At the end of a drone's boom, one part has to carry a satellite antenna and house the emergency stop button. The boom is a 20 mm tube with 1 mm wall. Measured back from its end, the antenna's axis stands at 8 mm, square to the tube, and a 3.2 mm cross hole lies level at 22 mm. The antenna is 52 mm across and weighs 70 g, with two M3 threads 36 mm apart across the boom. The button has an M12 body 16 mm long, a 15 mm bezel 2 mm high and a cap standing 2.5 mm above it; its nut is 14 mm across flats, and its leads run back inside the tube, in a sleeve that takes them past the cross bolt. A finger must reach it, but a wall, post or thick branch must not press it. Use is outdoors in dry weather, 40 a year.

Socket, antenna seat and button well point three ways. At 40 a year I print them as one piece in PA12, which needs no mould and no cores.

A 25 mm square socket slides 29 mm over the tube with 0.3 mm of play and a lead-in. A cross bolt through a 3.4 mm hole holds it. On top, a cup widens from 45 to 52 mm and is closed by the antenna; two posts in it take the antenna's screws.

Beyond the tube's end stands a 3 mm web with a 12.3 mm hole, which the bezel and nut grip from both sides. The nut fits inside the tube's 18 mm bore. In front of the web is a well 18 mm wide and 10 mm deep. The button's cap ends 5.5 mm below the face, so a flat obstacle meets the block first, while a fingertip goes in.

The part in FreeCAD (millimetres):

```python
"""Switch block. The stop button is sunk in its end: a wall, post or thick branch meets the block.

The origin lies on the tube's axis under the antenna's middle, 8 short of the tube's end. x runs outward along the boom, z up to the antenna."""

import FreeCAD as App
import Part
from FreeCAD import Vector

M3_CLEAR = 3.4
LEAD_IN = 0.5
TUBE_D = 20
BOOM_OVER, BOLT_BACK = 8, 14  # the tube ends so far beyond the antenna's axis, and its cross bolt lies so far short of it
SOCKET_W, SOCKET_H, SOCKET_L, SOCKET_PLAY = 25, 25, 42, 0.3
CUP_Z, CUP_TOP, CUP_D = 12, 26, 45
GNSS_D = 52
GNSS_PITCH = 36
SWITCH_D = 12
WELL_D = 18
WELL_DEPTH = 10
X, Y, Z = Vector(1, 0, 0), Vector(0, 1, 0), Vector(0, 0, 1)


def section(points):
    """A half section of (radius, height) corners, to be revolved about z."""
    corners = [Vector(r, 0, z) for r, z in points]
    return Part.Face(Part.makePolygon(corners + corners[:1]))


def rim(shape, radius, x):
    """The circular edges of a radius about the boom's axis, at x."""
    return [e for e in shape.Edges if isinstance(e.Curve, Part.Circle)
            and abs(e.Curve.Radius - radius) < 0.01
            and e.CenterOfMass.distanceToPoint(Vector(x, 0, 0)) < 0.01]


def make_antenna_block():
    """A socket on the boom's end, with a cup that the antenna closes."""
    socket = Part.makeBox(SOCKET_L, SOCKET_W, SOCKET_H, Vector(-SOCKET_L / 2, -SOCKET_W / 2, -SOCKET_H / 2))
    socket = socket.makeFillet(5, [e for e in socket.Edges if e.BoundBox.XLength > SOCKET_L / 2])
    cup = section([(0, CUP_Z), (CUP_D / 2, CUP_Z), (GNSS_D / 2, CUP_TOP), (GNSS_D / 2 - 2, CUP_TOP), (CUP_D / 2 - 1.5, CUP_Z + 2), (0, CUP_Z + 2)]).revolve(Vector(0, 0, 0), Z, 360)
    feet = [Vector(0, y, CUP_Z) for y in (-GNSS_PITCH / 2, GNSS_PITCH / 2)]
    posts = [Part.makeCylinder(3.5, CUP_TOP - CUP_Z, p) for p in feet]
    block = socket.multiFuse([cup] + posts).removeSplitter()
    for p in feet:
        block = block.cut(Part.makeCylinder(M3_CLEAR / 2, CUP_TOP - CUP_Z + 2, p - Z))

    bore_r = (TUBE_D + SOCKET_PLAY) / 2
    block = block.cut(Part.makeCylinder(bore_r, SOCKET_L, Vector(BOOM_OVER, 0, 0), -X))
    block = block.makeChamfer(LEAD_IN, rim(block, bore_r, -SOCKET_L / 2))
    return block.cut(Part.makeCylinder(M3_CLEAR / 2, 2 * SOCKET_W, Vector(-BOLT_BACK, -SOCKET_W, 0), Y))


block = make_antenna_block()
end = Vector(SOCKET_L / 2, 0, 0)
block = block.cut(Part.makeCylinder(WELL_D / 2, WELL_DEPTH, end, -X))
block = block.cut(Part.makeCylinder((SWITCH_D + SOCKET_PLAY) / 2, SOCKET_L / 2 - BOOM_OVER, end, -X))
block = block.makeChamfer(LEAD_IN, rim(block, WELL_D / 2, SOCKET_L / 2))

result = block
Part.show(result)
```
